This wheel drives the rubber track of a small toy vehicle; 200,000 are needed a year. Distances run outward from the track's middle plane.

- Shaft: a hexagon 5.2 mm across flats from -2.5 to +2, with a round shoulder 6.2 mm in diameter behind it, at -2.5, and a hole in its end for a 2.2 x 6.5 tapping screw, head 4.2 mm.
- A fixed sleeve, 9 mm in diameter, surrounds the shaft and ends at -2.8. In a fall the wheel should land on it.
- The frame's hub and ribs reach to -5.2, within a radius of 15.5 mm. The frame is pressed on the sleeve, and the wheel must keep it from working off.
- Track: 24 mm wide, band 1.4 thick, pitch 12.25 when fitted. Inside it has cogs 1.3 high from 6 to 12 mm off the middle, 2.1 thick at the band and 1.6 at the tip, and central lugs 4.6 high and up to 6.6 wide.
- Torque: 22 mN m steady, 54 at most.
- Dry floors, knocks against furniture.

The band's middle must run at the radius where a whole number of pitches closes. Eleven pitches of 12.25 give 21.45 mm, so the tooth tips that carry the band stand at 20.75 and the drum, one cog lower, at 19.45. The teeth have 10 degree flanks, steep enough that the cogs don't climb them; at 54 mN m all of them together pull the track with only 2.5 N.

Nothing rubs in a bore here, because the wheel is clamped to its shaft, so ABS will do. It is injection moulded as two dishes back to back, with side cheeks forming the 7.6 mm groove for the lugs. Four webs stiffen the groove, short of the lug tips.

The inner dish takes the frame's hub, and its floor, 0.2 mm away, keeps the frame on the sleeve. The hexagon is 5.35 mm across flats, for an easy fit, and the screw pulls the wheel home through a 1.4 mm seat. Round the sleeve I leave a 9.6 mm bore: it runs clear by about 0.3 mm and lands there in a fall. Two hollow pegs stand on the outer face.

The model, in build123d:

```python
"""Sprocket."""

import math
from build123d import *

DRAFT, LEAST_DRAFT = 1, 0.6
PIN_PLAY = 0.15
FINE_PLAY = 0.1
GATE_ROOM = 0.1  # over the scar of a gate
CLEAR_D = 2.4
HEAD_ROOM_D = 4.7
SEAT_T = 1.5
TRACK_Y = 63
BAND_R = 20.1
TRACK_GRIP = 0.65  # this wheel stands so far out in the free track; with the track's other wheels that makes 3.2 mm of stretch, 1.4 N of tension
COG_H = 1.3
LUG_H = 4.6
WHEEL_W, WHEEL_WALL, GROOVE_W, GROOVE_DRAFT = 23, 1.2, 7.6, 2
DISH_Z = GROOVE_W / 2 + WHEEL_WALL
FLANGE_R, DRUM_R = BAND_R + TRACK_GRIP, BAND_R - COG_H + TRACK_GRIP
DOME_H = 1.6
DIMPLE_D = 8
DIMPLE_DEPTH = 1.4
WEB_T = 1.4
PEG_D = 5
PEG_HOLE_D = 2.4
PEG_R = 13.3
PEG_TOP = 10.5
SPROCKET_PEGS_AT = 20
SPROCKET_TEETH, TOOTH_FOOT, TOOTH_TIP = 11, 2.2, 1.6  # flanks of 10 degrees, which the cogs don't climb
SPROCKET_HUB_D = 12
NOSE_ROOM_D = 9.6
OUTPUT_HEX = 5.2
OUTPUT_HEX_L = 4.5
OUTPUT_END = 65


def lean(height, angle=DRAFT):
    return height * math.tan(math.radians(angle))


def level(z):
    return Plane.XY.offset(z)


def post(d, start, end, draft=0):
    """A round post, d across at its start; draft narrows it toward its end."""
    way = Vector(end) - Vector(start)
    plane = Plane(origin=start, z_dir=way)
    return Solid.make_cone(d / 2, d / 2 - lean(way.length, draft), way.length, plane) if draft else Solid.make_cylinder(d / 2, way.length, plane)


def upright(d, at, z0, z1, draft=0):
    return post(d, (*at[:2], z0), (*at[:2], z1), draft)


def rounded(corners, z=0):
    """A closed outline through corners (x, y) or (x, y, radius)."""
    points, runs = [Vector(c[0], c[1], z) for c in corners], []
    for k, (point, corner) in enumerate(zip(points, corners)):
        radius = corner[2] if len(corner) > 2 else 0
        back, on = (points[k - 1] - point).normalized(), (points[(k + 1) % len(points)] - point).normalized()
        half = math.acos(back.dot(on)) / 2
        reach = radius / math.tan(half)
        runs.append([point + back * reach, point + (back + on).normalized() * (radius / math.sin(half) - radius), point + on * reach] if radius > 0 else [point])
    edges = []
    for run, following in zip(runs, runs[1:] + runs[:1]):
        edges += [Edge.make_three_point_arc(*run)] if len(run) == 3 else []
        edges.append(Edge.make_line(run[-1], following[0]))
    return Wire(edges)


def both_sides(half):
    return half + [(c[0], -c[1], *c[2:]) for c in half[::-1]]


def hexagon(flats):
    return [(flats / math.sqrt(3) * math.cos(k * math.pi / 3), flats / math.sqrt(3) * math.sin(k * math.pi / 3)) for k in range(6)]


def prism(outline, z0, z1, draft=0):
    """An outline drawn up from z0 to z1; draft narrows it toward z1."""
    face = Face(outline if isinstance(outline, Wire) else rounded(outline)).moved(Pos(0, 0, z0))
    solid = Solid.extrude(face, (0, 0, z1 - z0))
    walls = [f for f in solid.faces() if abs(f.normal_at().Z) < 0.01]
    return solid.draft(walls, level(z0), draft if z1 > z0 else -draft) if draft else solid


def section(corners):
    """Half of a round piece's section, (radius, z), ready to be revolved."""
    return Plane.XZ * Face(rounded(corners))


def lead_in(d, at, z, way, size=0.3):
    """The chamfer at the mouth of a bore that runs from z along way (1 or -1)."""
    return upright(d + 2 * size, at, z, z + way * size, 45)


def sided(corners, side):
    return [(c[0], side * c[1], *c[2:]) for c in corners]


def drum_half(drum_r, flange_r, width, hub_r):
    """From the groove's floor out to the rim, and back into the dish."""
    groove, rim = GROOVE_W / 2, width / 2
    flange = [(flange_r, groove), (flange_r - 0.05, DISH_Z, 0.6), (drum_r, DISH_Z)] if flange_r > drum_r else [(drum_r, groove)]
    outside, inside = drum_r - lean(rim - DISH_Z), drum_r - WHEEL_WALL
    return [(hub_r, groove - lean(flange_r - hub_r, GROOVE_DRAFT)), *flange, (outside, rim, 0.4), (inside, rim, 0.4), (inside - lean(rim - DISH_Z), DISH_Z, 0.6)]


def wheel_blank(drum_r, flange_r, width, hub_d, dome=0):
    """Two dishes back to back, joined across the lugs' groove by the hub."""
    half = drum_half(drum_r, flange_r, width, hub_d / 2)
    crown = [(drum_r * 0.5, DISH_Z + 0.8 * dome, 25), (DIMPLE_D / 2, DISH_Z + dome), (HEAD_ROOM_D / 2, DISH_Z + dome - DIMPLE_DEPTH), (0, DISH_Z + dome - DIMPLE_DEPTH)] if dome else [(0, DISH_Z)]
    reach = BAND_R - LUG_H - 0.8
    with BuildPart() as wheel:
        revolve(section(half + crown + [(0, -DISH_Z)] + sided(half, -1)[::-1]), Axis.Z)
        if dome:  # four webs in the groove
            with BuildSketch():
                Polygon(*both_sides([(-reach, WEB_T / 2 - lean(reach, LEAST_DRAFT)), (0, WEB_T / 2), (reach, WEB_T / 2 - lean(reach, LEAST_DRAFT))])[::-1], align=None)
                Rectangle(WEB_T, 2 * reach)
            extrude(amount=GROOVE_W / 2 + 0.3, both=True)
    return wheel.part


def hollow_pegs(angle):
    spots = [(way * PEG_R * math.cos(math.radians(angle)), way * PEG_R * math.sin(math.radians(angle))) for way in (-1, 1)]
    return [upright(PEG_D, at, PEG_TOP, DISH_Z - 0.2, -DRAFT) - upright(PEG_HOLE_D, at, PEG_TOP, DISH_Z + 0.6, DRAFT) for at in spots]


shoulder, seat = OUTPUT_END - OUTPUT_HEX_L - TRACK_Y, OUTPUT_END - TRACK_Y
tooth = [(-TOOTH_FOOT / 2, DRUM_R - 0.4), (TOOTH_FOOT / 2, DRUM_R - 0.4), (TOOTH_TIP / 2, FLANGE_R), (-TOOTH_TIP / 2, FLANGE_R)]
with BuildPart() as wheel:
    add(wheel_blank(DRUM_R, DRUM_R, WHEEL_W, SPROCKET_HUB_D, DOME_H))
    with PolarLocations(0, SPROCKET_TEETH):
        add([prism(tooth, way * GROOVE_W / 2, way * (WHEEL_W / 2 - 0.4), LEAST_DRAFT) for way in (-1, 1)])
    add(hollow_pegs(SPROCKET_PEGS_AT))
    # the hub runs clear round the end of the fixed sleeve, and meets it in a hard landing; the dish keeps the frame on that sleeve
    add([prism(hexagon(OUTPUT_HEX + PIN_PLAY), shoulder, seat + GATE_ROOM, LEAST_DRAFT), upright(NOSE_ROOM_D, (0, 0), shoulder, -DISH_Z, -DRAFT)], mode=Mode.SUBTRACT)
    add(lead_in(NOSE_ROOM_D + FINE_PLAY, (0, 0), -DISH_Z, 1), mode=Mode.SUBTRACT)
    add([upright(CLEAR_D, (0, 0), seat, seat + SEAT_T), upright(HEAD_ROOM_D - 0.3, (0, 0), seat + SEAT_T, WHEEL_W / 2, -DRAFT)], mode=Mode.SUBTRACT)

result = wheel.part
```
